Under a 0.7 kg quadcopter, a video unit needs a floor that comes off for service; we build 1,000 a year. Measured from the plate's centre, M3 screws at (±47, 0) and (0, ±35.5) clamp it with four soft feet that slip over its tips, so landing loads pass through those tips. The unit weighs 28 g, gives off 9 W, measures 32.5 x 30.5 mm, stands turned by 45° and is held from below by M1.6x5 screws at (±18, 0) and (0, ±18), in threads 4 mm deep. Its USB socket faces -45°, with its middle 3 mm over the plate, and must take a plug 12.35 x 6.5 mm; other units with M2 holes on a 20 mm square, parallel to x and y, should fit too.

Four screw points and a small box in the middle suggest a four-pointed star with hollow edges, which leaves out metal between the tips. It is routed from 1.5 mm 7075-T6 sheet in one set-up and anodised. At this thickness an M1.6x5 screw enters the unit by 3.5 mm, short of the thread's 4 mm end.

The tips have a 3.5 mm radius round the M3 holes, so that the feet can slide on. Four curved slots, 3 mm wide, open the unit's floor to the air, and a triangular window lightens each side arm.

Half the USB plug's thickness is 3.25 mm, but its middle is only 3 mm up. A relief 0.6 mm deep and 14 mm wide lets it in with 0.35 mm to spare below. Both hole patterns are drilled: 1.8 mm for the M1.6 screws and 2.2 mm for M2.

The part in build123d (millimetres):

```python
"""Belly plate."""

from math import cos, radians, sin, sqrt, tan
from build123d import *

SIDE_X = 47
MIDDLE_Y = 35.5
SIDE_POSTS = [(SIDE_X, 0), (-SIDE_X, 0)]
MIDDLE_POSTS = [(0, MIDDLE_Y), (0, -MIDDLE_Y)]
M2_CLEAR, M3_CLEAR, M16_CLEAR = 2.2, 3.2, 1.8
BELLY_T = 1.5
STACK_PITCH = 25.5
SMALL_STACK_PITCH = 20
STACK_R = STACK_PITCH / sqrt(2)
STACK = [(STACK_R, 0), (0, STACK_R), (-STACK_R, 0), (0, -STACK_R)]
POCKET_R = 1.6
TIP_R = 3.5
BELLY_SIDE_TIP, BELLY_END_TIP, BELLY_WAIST = 12, 27, (19.5, 16.5)  # half angles of the tips; a point of the hollow edge
BELLY_WINDOW = [(22.5, 5.5, 1.2), (22.5, -5.5, 1.2), (35.5, 0, 1.2)]
BELLY_EYE_D, BELLY_EYE_Y, VENT_R, VENT_W, VENT_ARC = 5, 26, 9.5, 3, 40
SMALL_STACK = [(sx * SMALL_STACK_PITCH / 2, sy * SMALL_STACK_PITCH / 2) for sx, sy in ((1, 1), (-1, 1), (-1, -1), (1, -1))]
USB_WAY, USB_WAY_AT, USB_WAY_DEPTH = (16, 14), 23.5, 0.6  # room for a USB Type-C plug's overmould, 12.35 x 6.5
BASE_DOWN = (Align.CENTER, Align.CENTER, Align.MAX)


def polar(r, angle):
    return Vector(r * cos(radians(angle)), r * sin(radians(angle)))


def bent(corners):
    """A closed wire through corners (x, y, radius), each rounded by its radius."""
    points, ends, edges = [Vector(x, y) for x, y, _ in corners], [], []
    for k, (point, (_, _, r)) in enumerate(zip(points, corners)):
        if not r:
            ends.append((point, point))
            continue
        back, ahead = (points[k - 1] - point).normalized(), (points[(k + 1) % len(points)] - point).normalized()
        half = radians(back.get_angle(ahead)) / 2
        ends.append((point + back * (r / tan(half)), point + ahead * (r / tan(half))))
        edges.append(Edge.make_three_point_arc(ends[-1][0], point + (back + ahead).normalized() * (r / sin(half) - r), ends[-1][1]))
    edges += [Edge.make_line(a[1], b[0]) for a, b in zip(ends, ends[1:] + ends[:1])]
    return Wire.combine(edges)[0]


def outline(corners):
    face = Face(bent(corners))
    return face if face.normal_at().Z > 0 else -face


def mirrored(corners):
    return [(-x, y, r) for x, y, r in reversed(corners)]


def drill(points, d, z, depth):
    """Holes that go down from z, in the part being built."""
    with Locations(*[(x, y, z) for x, y in points]):
        Cylinder(d / 2, depth, align=BASE_DOWN, mode=Mode.SUBTRACT)


def usb_way():
    """The relief in the belly plate before the video unit's socket."""
    with BuildSketch() as way, Locations(Rot(Z=-45) * Pos(USB_WAY_AT, 0)):
        RectangleRounded(*USB_WAY, POCKET_R)
    return way.sketch


with BuildPart() as plate:
    with BuildSketch():
        with BuildLine():
            side = Vector(SIDE_X, 0) + polar(TIP_R, 90 - BELLY_SIDE_TIP)
            end = Vector(0, MIDDLE_Y) + polar(TIP_R, BELLY_END_TIP)
            ThreePointArc((side.X, -side.Y), (SIDE_X + TIP_R, 0), side)
            ThreePointArc(end, (0, MIDDLE_Y + TIP_R), (-end.X, end.Y))
            ThreePointArc((-side.X, side.Y), (-SIDE_X - TIP_R, 0), (-side.X, -side.Y))
            ThreePointArc((end.X, -end.Y), (0, -MIDDLE_Y - TIP_R), (-end.X, -end.Y))
            for sx, sy in ((1, 1), (-1, 1), (-1, -1), (1, -1)):
                ThreePointArc(*[(sx * x, sy * y) for x, y in ((side.X, side.Y), BELLY_WAIST, (end.X, end.Y))])
        make_face()
        add([outline(BELLY_WINDOW), outline(mirrored(BELLY_WINDOW))], mode=Mode.SUBTRACT)
        for a in range(0, 360, 90):
            SlotArc(Edge.make_circle(VENT_R, start_angle=a - VENT_ARC / 2, end_angle=a + VENT_ARC / 2), VENT_W, mode=Mode.SUBTRACT)
    extrude(amount=BELLY_T)
    extrude(Pos(0, 0, BELLY_T) * usb_way(), amount=-USB_WAY_DEPTH, mode=Mode.SUBTRACT)
    drill([(0, 0), (0, BELLY_EYE_Y), (0, -BELLY_EYE_Y)], BELLY_EYE_D, BELLY_T, BELLY_T)
    drill(SIDE_POSTS + MIDDLE_POSTS, M3_CLEAR, BELLY_T, BELLY_T)
    drill(STACK, M16_CLEAR, BELLY_T, BELLY_T)
    drill(SMALL_STACK, M2_CLEAR, BELLY_T, BELLY_T)

result = plate.part
```
